The steel cylinder barrel of an axial piston motor needs a bearing surface in each of its nine cylinders, because the steel pistons would seize in bare steel.

- Piston: 25.96 diameter, nitrided and ground. It needs 0.04 of clearance on diameter.
- Measured from the barrel's end face, the piston's inner end moves between 51 and 85 deep. The ball at its outer end stands up to 44 outside.
- Side load on that ball: 5.9 kN at full pressure.
- Cylinders are 35.6 apart. The barrel can be bored to suit, up to 30 diameter and 70 deep; beyond that the cylinder is 27 diameter.
- The surface must stay put in hydraulic oil at up to 90 °C and 343 bar.
- Speed up to 1,900 rpm.
- 27,000 a year.

At full reach the side load works 44 outside the mouth, with 51 of piston inside. Taken as a straight-line pressure, that gives about 41 MPa at the mouth. Aluminium bronze CuAl10 carries this and runs well against nitrided steel.

The bush is 60 long, so it covers all the piston that is inside at full reach. A wall of 1.5 needs a 29 mm hole, which leaves 6.6 of steel between cylinders. The step down to 27 stops the bush as it is pressed in.

Grip comes from size alone: the outside is ground to 29.06. Pressing closes the thin wall, by an estimated 0.04 on diameter, so the bore is ground to 26.04 and should end at 26.00. A 0.6 chamfer leads the outside into the barrel, and a 0.4 chamfer leads the piston into the bore.

The model, in FreeCAD:

```python
"""Barrel bush. Drawn as it is ground. Pressing it in closes its bore by BUSH_CLOSING a side, which leaves the piston its running clearance."""

import FreeCAD as App
import Part
from FreeCAD import Vector

BORE_R = 13
BUSH_R, BUSH_L, BUSH_GRIP, BUSH_CLOSING = 14.5, 60, 0.03, 0.02


def rim(shape, radius, z):
    """Circular edges of the given radius at height z."""
    return [
        e for e in shape.Edges
        if isinstance(e.Curve, Part.Circle)
        and abs(e.Curve.Radius - radius) < 1e-4
        and abs(e.Curve.Center.z - z) < 1e-4
    ]


bore, r = BORE_R + BUSH_CLOSING, BUSH_R + BUSH_GRIP
bush = Part.makeCylinder(r, BUSH_L).cut(Part.makeCylinder(bore, BUSH_L))
bush = bush.makeChamfer(0.4, rim(bush, bore, 0))
bush = bush.makeChamfer(0.6, rim(bush, r, BUSH_L))

result = bush
Part.show(result)
```
